Design the closure and cylinder for an air-shifted magnet, 300 a year. From the seam, up positive, the Ø35 steel body below has an M28 x 0.5 thread 3.4 mm deep, a 29 x 1 O-ring in a Ø31 recess 0.75 mm deep at its mouth, a Ø27 bore, air ports at -6 and -15.5 mm and an O-ring in the bore at -11.4 to -10.1 mm. A piston for a Ø25 bore travels 7 mm, with its seal between -10.25 and -1.25 mm and its crown rising to 0.75 mm against a 15 x 11 x 1.5 mm bumper; at the top its steel shoe, from -14.15 to -10.95 mm, must be magnetically shorted. On top sits an adapter with a Ø14 hole through its 4.2 mm floor and a 2.5 mm key dowel, standing out 2 mm, at 9.5 mm radius, held by a hollow M10 x 1 screw, closed at the top, with a 10 x 1 O-ring and 3 kN. A Ø5.7 rod on the piston's crown runs up inside the screw. The adapter's angle to the ports must come within 12°, wherever the thread ends. Air reaches 0.9 MPa.

The upper port lies in the seal's path, so the cap carries its own barrel, 15 mm long, which screens the seal from it. The same steel barrel shorts the raised shoe. It is all one turned piece of free-cutting steel, with a honed bore and nickel plating.

The barrel's wall is about 1 mm, and 0.8 mm at the gallery that takes the upper port's air: 0.9 x 12.5 / 0.8 = 14 MPa. From the gallery a 2.4 mm groove runs up through the thread to a 1 mm hole at -0.75 mm, just above the seal's highest place. A Ø25.2 undercut gives the hone its run-out.

A Ø13.96 boss, 4 mm high, centres the adapter and adds thread length for the M10 screw. Sixteen holes at 9.5 mm radius stand 22.5° apart, so one is always within 11.25° of the wanted angle. They also take the pin spanner.

The model, in FreeCAD:

```python
"""Cap. End cap and cylinder in one: the barrel screens the piston seal from the ports."""

import FreeCAD as App
import Part
from FreeCAD import Vector
from math import cos, radians, sin

FRONT = -90
SLIP = 0.04
LOOSE = 0.1  # of the key dowel in its hole
FINE_EDGE = 0.2
EDGE = 0.3
M10 = 10
GLAND_DEPTH = 0.75
GLAND_W = 1.3
BODY_D = 35
BODY_BORE = 27
THREAD_D, THREAD_L = 28, 3.4  # M28 x 0.5, tightened dry on its shoulder with 15 N m
BORE = 25
CAP_H = 7
BOSS_D, BOSS_H = 14, 4  # pilot for the adapter
BARREL_L, CEILING_Z = 15, 1
BARREL_LEAD, BARREL_LEAD_L = 0.3, 0.8  # lead-ins for the piston seal and the body's ring
UNDERCUT_D, UNDERCUT_W = 25.2, 2  # run-out of the honed bore
RELIEF_D, RELIEF_W = 27.2, 1.1
GALLERY_D, GALLERY_W = 26.6, 5.3  # takes the air of the upper port
GALLERY_Z = -THREAD_L - GALLERY_W
FEED_W, FEED_FLOOR_R, FEED_FROM, FEED_TO = 2.4, 13.35, -4, -1.3  # air groove through the thread
FEED_HOLE_D, FEED_HOLE_Z = 1, -0.75
CAP_BUMPER_D = 15
CAP_BUMPER_SUNK = 1.25
KEY_COUNT, KEY_R, KEY_ANGLE, KEY_HOLE_DEPTH = 16, 9.5, 90, 2.5
KEY_D = 2.5


def polar(r, angle, z=0, aside=0):
    """The point at a radius and an angle, moved aside along the tangent."""
    c, s = cos(radians(angle)), sin(radians(angle))
    return Vector(r * c - aside * s, r * s + aside * c, z)


def half_section(*corners):
    """The face of a turned piece, from (diameter, height) corners."""
    points = [Vector(d / 2, 0, z) for d, z in corners]
    return Part.Face(Part.makePolygon(points + points[:1]))


def rims(shape, *corners):
    """The circular edges at these (diameter, height) corners."""
    circles = [e for e in shape.Edges if isinstance(e.Curve, Part.Circle)]
    return [e for e in circles for d, z in corners
            if abs(2 * e.Curve.Radius - d) + abs(e.Curve.Center.z - z) < 1e-4]


barrel, boss, top = BODY_BORE - SLIP, BOSS_D - SLIP, CAP_H + BOSS_H
lead_z = BARREL_LEAD_L - BARREL_L
bumper_z = CEILING_Z + CAP_BUMPER_SUNK
gland = M10 + 2 * GLAND_DEPTH
cap = half_section(
    (M10, bumper_z), (CAP_BUMPER_D, bumper_z), (CAP_BUMPER_D, CEILING_Z),
    (UNDERCUT_D, CEILING_Z), (UNDERCUT_D, CEILING_Z - UNDERCUT_W), (BORE, CEILING_Z - UNDERCUT_W),
    (BORE, lead_z), (BORE + 2 * BARREL_LEAD, -BARREL_L),
    (barrel - 2 * BARREL_LEAD, -BARREL_L), (barrel, lead_z),
    (barrel, GALLERY_Z), (GALLERY_D, GALLERY_Z), (GALLERY_D, -THREAD_L),
    (THREAD_D, -THREAD_L), (THREAD_D, -RELIEF_W), (RELIEF_D, -RELIEF_W), (RELIEF_D, 0),
    (BODY_D, 0), (BODY_D, CAP_H), (boss, CAP_H), (boss, top),
    (gland, top), (gland, top - GLAND_W), (M10, top - GLAND_W),
).revolve(Vector(0, 0, 0), Vector(0, 0, 1), 360)
cap = cap.makeChamfer(EDGE, rims(cap, (BODY_D, CAP_H), (THREAD_D, -THREAD_L), (boss, top)))
cap = cap.makeChamfer(FINE_EDGE, rims(cap, (BODY_D, 0), (gland, top)))

half = FEED_W / 2
low_left = polar(FEED_FLOOR_R, FRONT, FEED_FROM, -half)
low_right = polar(FEED_FLOOR_R, FRONT, FEED_FROM, half)
high_left = polar(FEED_FLOOR_R, FRONT, FEED_TO, -half)
high_right = polar(FEED_FLOOR_R, FRONT, FEED_TO, half)
slot = Part.Wire([
    Part.LineSegment(low_right, high_right).toShape(),
    Part.Arc(high_right, polar(FEED_FLOOR_R, FRONT, FEED_TO + half), high_left).toShape(),
    Part.LineSegment(high_left, low_left).toShape(),
    Part.Arc(low_left, polar(FEED_FLOOR_R, FRONT, FEED_FROM - half), low_right).toShape(),
])
cap = cap.cut(Part.Face(slot).extrude(polar(BODY_D / 2, FRONT)))
cap = cap.cut(Part.makeCylinder(FEED_HOLE_D / 2, BODY_D / 2, polar(0, FRONT, FEED_HOLE_Z), polar(1, FRONT)))

key_holes = [
    Part.makeCylinder((KEY_D + LOOSE) / 2, KEY_HOLE_DEPTH,
                      polar(KEY_R, KEY_ANGLE + i * 360 / KEY_COUNT, CAP_H), Vector(0, 0, -1))
    for i in range(KEY_COUNT)
]
cap = cap.cut(key_holes)

result = cap.removeSplitter()
Part.show(result)
```
